The flight controller of a small drone carries a motion sensor that rotor vibration upsets, at 367 Hz in hover. Four of these parts hold the board at its corners and keep the vibration out.

Heights are from the top of the metal standoff below, which is 4.5 across. The board is 0.8 thick, its underside belongs at 0.8, and its hole is 3.5 in an ear 5.5 across. Through the hole passes a steel sleeve, 2.5 outside, from 0 to 4.2. A hexagon spacer, 3.5 across flats, tightens down on the sleeve.

The board weighs 4.2 g. In a crash it pulls with about 1.6 N at each corner. It must not rattle, and it gets warm from its transistors. The part is pushed into the board before both go over the sleeves. Yearly need: 80,000.

Soft, heat-proof and small: I choose silicone, compression moulded round a core pin for the 2.5 mm bore.

A groove 0.8 mm wide and 3.5 mm in diameter takes the board. The collars on both sides are 4.5 mm across, so they overlap the board by 0.5 mm all round. That is enough to hold it and still lets the part be squeezed through the hole. The lower edge is bevelled for this.

The sleeve fixes the height between standoff and spacer at 4.2 mm, whatever the screw's torque. Free, the grommet is 4.65 mm tall: 0.1 mm extra below the board and 0.35 mm above. The lower collar is thus squeezed from 0.9 to 0.8 mm and the upper from 2.95 to 2.6 mm, about 11 and 12%. With nearly equal strain on both sides, the board can't rattle and stays close to its height.

The grommet alone does not keep out the vibration of hover. Each collar bears on the board with a ring of 6.3 mm². In silicone of 30 Shore A, about 1.1 MPa, that gives roughly 1.1 × 6.3 × (1/0.8 + 1/2.6) = 11 N/mm. With 1.05 g on each grommet the board resonates at about 520 Hz, so the 367 Hz reach the sensor about doubled, and only vibration above some 740 Hz is weakened. Softer silicone doesn't mend this: 10 Shore A, about 0.4 MPa, brings the resonance to some 315 Hz, still too near. To halve the vibration, each corner would have to yield at 1.9 N/mm, and the 1.6 N of a crash would then move the board by 0.86 mm, more than the 0.8 mm below it. So the silicone stays at 30 Shore A, and I ask the flight controller's designer for a notch filter in its software that follows each rotor's speed, as is common on small drones: 367 Hz in hover and up to 750 Hz at full throttle, 45,000 rpm. On the way the rotors pass the board's own 520 Hz, where it shakes most. The filter clears the sensor's signal; the board itself still shakes.

The part in CadQuery (millimetres):

```python
"""Grommet."""

import cadquery as cq

SLEEVE_D = 2.5
SLEEVE_L = 4.2
GROMMET_D, GROMMET_NECK, GROMMET_FOOT = 4.5, 3.5, 0.8  # as fitted
GROMMET_SQUEEZE = (0.1, 0.35)  # of its foot and its head, set by the sleeve
FC_T = 0.8


def turned(points):
    """A half section (radius, z), for a revolve about z."""
    return cq.Workplane("XZ").polyline(points).close().revolve(360, (0, 0), (0, 1))


def make_grommet():
    """z = 0 is the standoff's top."""
    r, neck, bore, low, top = GROMMET_D / 2, GROMMET_NECK / 2, SLEEVE_D / 2, -GROMMET_SQUEEZE[0], SLEEVE_L + GROMMET_SQUEEZE[1]
    return turned([(bore, low), (r - 0.2, low), (r, low + 0.2), (r, GROMMET_FOOT), (neck, GROMMET_FOOT), (neck, GROMMET_FOOT + FC_T), (r, GROMMET_FOOT + FC_T),
                   (r, top - 0.5), (r - 0.3, top), (bore, top)])


result = make_grommet()
```
